This cover closes the left side of a massage cart near the floor and lets in cooling air. Datum: x forward and y left from the cart's middle, z from the floor.

- Side shell above: seam at z 186, and an arch of radius 132 about x 247, z 165.
- Front and rear skirts: seams at y 168. All gaps 0.6 mm.
- Surface, flush with the shell: y 214, swelling to 234 round a Ø198 trim bonded on at x 247, z 162.
- Two blocks on the base plate hold it from inside, z 138 to 160: at x -299, y 211 and at x 247, y 231.
- Fans draw from under the base plate, whose underside is at z 128. Admit at least 2000 mm².
- A caster pivoting at x -304, y 163 swings out beneath, up to 85 high beside its pivot and lower further off.

Expect kicks and floor cleaner. We need 300 a year.

A kicked cover with a swelling surface wants a tough sheet, and 300 a year doesn't pay for an injection tool of this length. I vacuum form ABS with a 3 mm wall, then trim and slot it on the router and paint it.

The sheet ends at the seams at y 168, so it has no deep return and leaves its tool. The upper edge follows the shell's line and arch, with 30 mm radii where the two meet.

The lower edge runs about 33 mm above the floor. Behind x -174 it climbs to about 85 and on to about 96 at the rear end, so that the caster swings out beneath it.

Air enters through 21 slots of 18 x 7 mm in three staggered rows. Each has 115 mm², which makes 2425 in all. The top row ends at z 125.5, below the base plate, so every slot feeds the fans' side. The surface is drawn in there to form a shallow pocket.

CAD program (CadQuery, mm):

```python
"""Left skirt."""

import math
import cadquery as cq

WALL = 3  # formed ABS covers
SEAM_Y, SEAM_GAP = 168, 0.6  # the side covers meet the middle ones here, so that each leaves its forming tool
DECK_Z = 835
HUMP_Z = 881
BAND_Z = 730
SKIRT_Z = 186
BELLY_Z = 22
REAR_BAND_X, REAR_WAIST_X, REAR_FOOT_X, REAR_HEM_X = -374, -356, -403, -417
FRONT_X, FRONT_FOOT_X = 402, 406
RECESS_Y = 194
FLANK_Y = 206
FOOT_Y = 214
POCKET_Y = 196
SURROUND_Y = 234
HUMP_X, HUMP_TOP_R, HUMP_FOOT_R = 175, 116, 178
SLOPE_X, SLOPE_ANGLE = 266, 46  # where the screen's slope leaves the hump
STEP_X, STEP_KNEE_Z, STEP_R = 222, 588, 182  # front edge of the side recess
TRIM_X = 247
TRIM_Z = 162
SURROUND_D = 264
SKIRT_HEM = [(-440, 99), (-272, 86), (-174, 34), (440, 32)]
HEM_RADII = (60, 40)  # at the two inner corners of the hem
VENT_AT, VENT_SIZE, VENT_PITCH, VENT_STAGGER, VENT_COUNT = (-179, 122), (18, 7), (39.5, -15), 9, (7, 3)
STOP_Z = 610
STOP_DISH_D = 76
STOP_DISH = 12


def ease(value, start, end):
    """0 at start and 1 at end, with a smooth ramp between."""
    t = min(max((value - start) / (end - start), 0), 1)
    return t * t * (3 - 2 * t)


def mix(a, b, share):
    return a + (b - a) * share


def rounded(a, b, ra, rb):
    """How far a point lies outside an edge rounded ra by rb, from how far it lies outside the edge's two faces."""
    p, q = max(a / ra + 1, 0), max(b / rb + 1, 0)
    return (math.hypot(p, q) - 1) * (ra * p * p + rb * q * q) / (p * p + q * q) if p or q else max(a, b)


def flank(x, z):
    """Half the cart's width: recess, raised front band, foot, vent pocket and wheel surround."""
    wheel = math.hypot(x - TRIM_X, z - TRIM_Z)
    step = rounded(rounded(x - STEP_X, 0.73 * (x - STEP_X) + 0.68 * (z - STEP_KNEE_Z), 16, 16), STEP_R - wheel, 16, 16)
    soft = mix(17, 80, ease(z, 620, 790))
    y = mix(RECESS_Y, FLANK_Y, ease(step, -soft, soft))
    y = mix(y, FOOT_Y, ease(z, 275, 190))
    y = mix(y, POCKET_Y, ease(rounded(z - 146, 0.78 * (-228 - x) + 0.63 * (z - 130), 20, 20), 14, -14))
    return mix(y, SURROUND_Y, ease(wheel, 176, 112))


def rear(z):
    """The rear face: top band, waist, foot and flared hem. The band leans 2 degrees for draft."""
    x = mix(REAR_WAIST_X, REAR_BAND_X + 0.035 * (z - BAND_Z), ease(z, BAND_Z - 18, BAND_Z + 14))
    return mix(mix(x, REAR_FOOT_X, ease(z, 282, 200)), REAR_HEM_X, ease(z, 137, 80))


def front(y, z):
    """The front face, with its foot and the dish round the stop button."""
    return mix(FRONT_X, FRONT_FOOT_X, ease(z, 320, 180)) - STOP_DISH * ease(math.hypot(y, z - STOP_Z), STOP_DISH_D / 2 + 4, 18)


def roof(x, y):
    """The deck, and the hump that rises from it round the pad and widens toward the screen."""
    reach = math.hypot(min(x - HUMP_X, 0), y) - 60 * ease(x, HUMP_X - 50, HUMP_X + 110)
    return mix(DECK_Z, HUMP_Z, ease(reach, HUMP_FOOT_R, HUMP_TOP_R))


SLOPE_SIN, SLOPE_COS = math.sin(math.radians(SLOPE_ANGLE)), math.cos(math.radians(SLOPE_ANGLE))


def skin(x, y, z):
    """How far a point lies outside the covers."""
    y, low = abs(y), ease(z, 150, 40)
    side = y - flank(x, z)
    if x < 0:
        radius = mix(110, 90, ease(z, 282, 200))
        walls = rounded(rounded(rear(z) - x, side, radius, radius), BELLY_Z - z, 35, 38)
    else:
        chin = rounded(x - front(y, z), BELLY_Z - z, 150, 115)
        walls = rounded(chin, side, mix(mix(70, 60, ease(z, 320, 180)), 38, low) if x > 140 else 38, mix(mix(85, 105, ease(z, 320, 180)), 35, low))
    top = rounded(z - roof(x, y), (x - SLOPE_X) * SLOPE_SIN + (z - HUMP_Z) * SLOPE_COS, 10, 10) if z > 600 else z - DECK_Z
    edge = mix(32, mix(10, 48, ease(y, 100, 185)), ease(x, 150, 280))
    return rounded(walls, max(top, z - roof(x, y)), edge, edge)


def fan(low, high, step, before=0, after=0):
    """Starts and leans of rays along one side of a cover: upright between low and high, and fanning out by so many degrees at the ends."""
    count, leans = round((high - low) / step), lambda angle: [math.tan(math.radians(a)) for a in range(5, angle + 1, 5)]
    return [*((low, -t) for t in leans(before)[::-1]), *((mix(low, high, k / count), 0) for k in range(count + 1)), *((high, t) for t in leans(after))]


def reach_skin(start, way, depths):
    """The points that lie so deep under the place where a ray meets the skin."""
    near, far, size = 0, 300, math.hypot(*way)
    at = lambda t: [s + t * w / size for s, w in zip(start, way)]
    for _ in range(20):
        near, far = ((near + far) / 2, far) if skin(*at((near + far) / 2)) < 0 else (near, (near + far) / 2)
    x, y, z = at(near)
    normal = cq.Vector(skin(x + 1, y, z) - skin(x - 1, y, z), skin(x, y + 1, z) - skin(x, y - 1, z), skin(x, y, z + 1) - skin(x, y, z - 1)).normalized()
    return [cq.Vector(x, y, z) - normal * depth for depth in depths]


def sheet_faces():
    """The outer and the inner face of the cart's side, each lofted through its sections."""
    rows = [[reach_skin((x, -100, z), (u, -1, v), (0, WALL)) for x, u in fan(-265, 300, 10, 70, 65)] for z, v in fan(120, 740, 10, 65, 70)]
    section = lambda row, k: cq.Wire.assembleEdges([cq.Edge.makeSpline([pair[k] for pair in row], parameters=list(range(len(row))))])
    return [cq.Solid.makeLoft([section(row, k) for row in rows]).Faces()[0] for k in (0, 1)]


def formed():
    """That side as a sheet of even wall, before it is trimmed."""
    outer, inner = sheet_faces()
    rims = [cq.Face.makeRuledSurface(a, b) for a, b in zip(outer.Edges(), inner.Edges())]
    return cq.Solid.makeSolid(cq.Shell.makeShell([outer, inner, *rims])).fix()


def skirt_block(gap):
    """All that lies outside the seam and under the line between white and grey: the skirt line and the arch over the wheel trim."""
    seam, depth = SEAM_Y + SEAM_GAP / 2, 100
    plane = cq.Workplane("XZ", origin=(0, -seam, 0))
    top = SKIRT_Z + gap
    grey = plane.polyline([*SKIRT_HEM, (SKIRT_HEM[-1][0], top), (SKIRT_HEM[0][0], top)]).close().extrude(depth)
    for (x, z), radius in zip(SKIRT_HEM[1:3], HEM_RADII):
        grey = grey.edges(cq.selectors.NearestToPointSelector((x, -seam - depth / 2, z))).fillet(radius)
    arch = plane.center(TRIM_X, TRIM_Z + 3).circle(SURROUND_D / 2 + gap).extrude(depth)
    reach = SURROUND_D / 2 + 5
    nooks = cq.selectors.BoxSelector((TRIM_X - reach, -seam - depth + 1, SKIRT_Z - 1), (TRIM_X + reach, -seam - 1, SKIRT_Z + 1))
    return grey.union(arch).edges(nooks).fillet(30 - gap)


VENTS = [(VENT_AT[0] + k * VENT_PITCH[0] + row * VENT_STAGGER, VENT_AT[1] + row * VENT_PITCH[1]) for row in range(VENT_COUNT[1]) for k in range(VENT_COUNT[0])]


def make_right_skirt():
    vents = cq.Workplane("XZ", origin=(0, 10 - SEAM_Y, 0)).pushPoints(VENTS).slot2D(*VENT_SIZE).extrude(100)
    return cq.Workplane(obj=formed()).intersect(skirt_block(-SEAM_GAP / 2)).cut(vents)


result = make_right_skirt().mirror("XZ")
```
